Four of these hold the upper platform of a small robot above its lower plate.

- The faces of the two plates are 55 mm apart and must stay parallel.
- An M3 x 8 screw comes through each plate, which is 1.9 mm thick, on the same axis at top and bottom.
- Load per piece: up to 26 N downward, since the front two carry most of the platform, and 12 N sideways in the hardest stop.
- The screws are undone now and then for service, so the threads must last.
- It is in plain view, in dry rooms.
- Quantity: 8,000 a year.

Strength hardly decides anything here. With both ends clamped, 12 N sideways bends the post with 12 x 27.5 = 330 N mm, about 14 MPa in a 6.35 mm bar bored for M3. That diameter is chosen for the ring of face around the screw, which keeps the post upright.

C360 brass turns and taps quickly, which counts at 8,000 a year, and nickel plating keeps it bright. The two faces are turned 55 mm apart, so length and squareness come from the lathe.

Each screw reaches 8 - 1.9 = 6.1 mm into the post, twice its diameter. The thread is 9 mm deep and the drilling 12 mm, so the screw never bottoms and the tap has room for chips. The middle 31 mm stays solid. A 0.3 mm chamfer takes the burr off both rims.

The model, in OpenSCAD:

```openscad
// Deck post.

$fn = 96;

POST_L = 55;
POST_D = 6.35;
POST_THREAD = 9;
POST_DRILL = 12;
CHAMFER = 0.3;
eps = 0.01;

module body() {
    r = POST_D / 2;
    rotate_extrude()
        polygon([
            [0, 0],
            [r - CHAMFER, 0],
            [r, CHAMFER],
            [r, POST_L - CHAMFER],
            [r - CHAMFER, POST_L],
            [0, POST_L]
        ]);
}

// Tapped hole, going up from z = 0
module tapped_hole() {
    translate([0, 0, -eps]) {
        cylinder(r = 1.5, h = POST_THREAD + eps);  // M3
        cylinder(r = 1.25, h = POST_DRILL + eps);
    }
}

difference() {
    body();
    translate([0, 0, POST_L]) rotate([180, 0, 0]) tapped_hole();
    tapped_hole();
}
```
